On the vacuum side of a rotary feedthrough, a rubber shaft seal holds back one bar of air. Please design the piece that supports the seal's back and passes the force to a circlip.

Take the seal's back as the datum. The seal fills a 26 H8 housing bore, and its back reaches from about 16 to 25 mm across. The circlip is DIN 472, 26×1.2, and bears only near the rim, outside 21.6 to 23.6 mm as it tapers. Its groove will be placed to suit your part, up to 3 mm from the datum. A 14 mm shaft turns through the middle and can wander 0.1 mm off centre; it must never touch. Air on the full bore makes 53 N. The part faces high vacuum, is baked at 110 °C, and any space behind it must pump out. It comes out at every seal change. Quantity: 500 a year.

A flat ring does the whole job: it backs the seal almost down to the shaft, where a circlip alone would leave the middle unsupported.

The bore is 14.6 mm, a gap of 0.3 mm all round. The 25.9 mm rim can sit 0.06 mm off centre and the shaft 0.1 mm, so about 0.14 mm always remains. The same gap lets the space behind the ring pump out.

At 2 mm thick the ring is barely stressed. Taking all 53 N at the bore's edge, 4.5 mm inside the circlip where it is narrowest, gives its 5.65 mm wide section 53 × 4.5/(2π × 5.65 × 2²/6) = 10 MPa.

I turn it from 304 bar, bore and rim together, because the running gap depends on the two being true to each other. Bare stainless suits the vacuum and the bake.

The model, in CadQuery:

```python
"""Front cover."""

import cadquery as cq

SLIP = 0.1  # loose rings are so much under their bores
SEAL_D = 26
COVER_BORE = 14.6
COVER_T = 2
outer = SEAL_D - SLIP
bore = COVER_BORE
width = COVER_T

result = cq.Workplane("XY").circle(outer / 2).circle(bore / 2).extrude(width)
```
